A small air actuator swings a plastic clamping finger through 95°, several times a minute. This part sits inside the finger and joins it to the shaft.

Requirements:
- Shaft: 6 mm in diameter, with a flat 2.5 mm from its axis along the last 12 mm.
- Finger: sintered nylon, 12 mm wide, with a round boss of 22 mm about the shaft. The part is bonded into it.
- Torque: 0.69 N m at most, both ways, with no slip against the shaft or in the plastic, even if the bond fails.
- The finger must come off the shaft with one hand tool, reached from the side through the boss.
- Quantity: 100 a year.

Hexagon bar already has the shape that can't turn in plastic, so the hub is a 12 mm slice of it, 14 mm across flats. It is sawn, drilled, reamed and tapped. Stainless 303 cuts cleanly and doesn't rust on the shaft.

The corners reach 8.1 mm from the axis, which leaves almost 3 mm of nylon in the 11 mm radius boss. If the bond lets go, the hexagon still can't turn in its hole.

The bore is reamed to 6.02 mm, so the finger sits on the shaft without rocking. An M4 set screw goes in square through one flat and bears on the shaft's flat. Its flat end is 2.5 mm across and reaches 1.25 mm to each side of the axis, so the torque asks for 690 / 1.25 = 550 N from it, which a tightened M4 can hold. The wall gives it 4 mm of thread.

The model, in build123d:

```python
"""Finger hub. Its set screw takes the torque from the shaft's flat, and its hexagon hands it to the finger."""

from build123d import *

FINGER_W = 12
HUB_HEX = 14
HUB_BORE = 6.02


def at(origin, z, x=None):
    """A place with its z (and x) along the given ways."""
    return Plane(origin, x_dir=x, z_dir=z).location


def hexagon(across, z):
    with BuildSketch(Plane.XY.offset(z)) as section:
        RegularPolygon(across / 2, 6, major_radius=False)
    return section.sketch


Y = Vector(0, 1, 0)
HUB_SEAT = at((0, HUB_HEX / 2, 0), Y)

with BuildPart() as hub:
    extrude(hexagon(HUB_HEX, 0), FINGER_W / 2, both=True)
    Hole(HUB_BORE / 2)
    with Locations(HUB_SEAT):
        Hole(2, HUB_HEX / 2)

result = hub.part
```
